Under a robot's steel floor plate, 67 mm above the ground, hang two UVC lamp boards that shine downward. Each is 200 × 35 × 1.6 mm and turns nearly all of its 16 W into heat. The part in question sits between board and plate, leads that heat away and shields the LEDs from things lying on the floor. From the board's middle, the plate has M3 threads at ±16 and ±80 mm on the centre line, and at −48 mm a rubber grommet, 10 mm across, that stands 1 mm below the plate and brings the lead. Nothing may hang lower than 50 mm above the ground. The need is 200 a year, in damp air.

A stock aluminium channel does both jobs: its web carries heat from the board into the steel plate, and its flanges guard the LEDs. So the part is only a 200 mm length of 40 × 8 × 2 mm section in 6063, sawn, drilled and tumbled.

Inside, the channel is 36 mm wide and takes the 35 mm board with 0.5 mm a side. The flanges stand 4.4 mm past the board's face, so the M3 button heads, 1.65 mm high, stay inside too. The channel ends 59 mm above the ground.

Four 3.4 mm holes match the plate's threads, and the same screws clamp board, channel and plate together, which the heat path needs. A 12 mm hole at −48 mm clears the grommet, so that the web lies flat. Bare aluminium stands the damp.

CAD program (CadQuery, mm):

```python
"""Lamp channel, drawn upside down: z = 0 is the web's face against the floor plate, and the flanges point up.

x and y start from the board's middle, with x along the channel.
"""

import cadquery as cq

SIDES = (-1, 1)
CLEAR = {3: 3.4, 4: 4.5, 5: 5.5, 6: 6.6, 10: 10.5}
LAMP_BOARD = (200, 35)
LAMP_CHANNEL = (40, 8, 2)
LAMP_SCREWS = (16, 80)
LAMP_LEAD = -48
LAMP_PORT = 12

LAMP_HOLES = [(s * x, 0) for s in SIDES for x in LAMP_SCREWS]

width, height, wall = LAMP_CHANNEL
result = (
    cq.Workplane("XY")
    .box(LAMP_BOARD[0], width, height, centered=(True, True, False))
    .cut(
        cq.Workplane("XY", origin=(0, 0, wall))
        .box(LAMP_BOARD[0], width - 2 * wall, height, centered=(True, True, False))
    )
    .pushPoints(LAMP_HOLES)
    .circle(CLEAR[3] / 2)
    .cutBlind(wall)
    .pushPoints([(LAMP_LEAD, 0)])
    .circle(LAMP_PORT / 2)
    .cutBlind(wall)
)
```
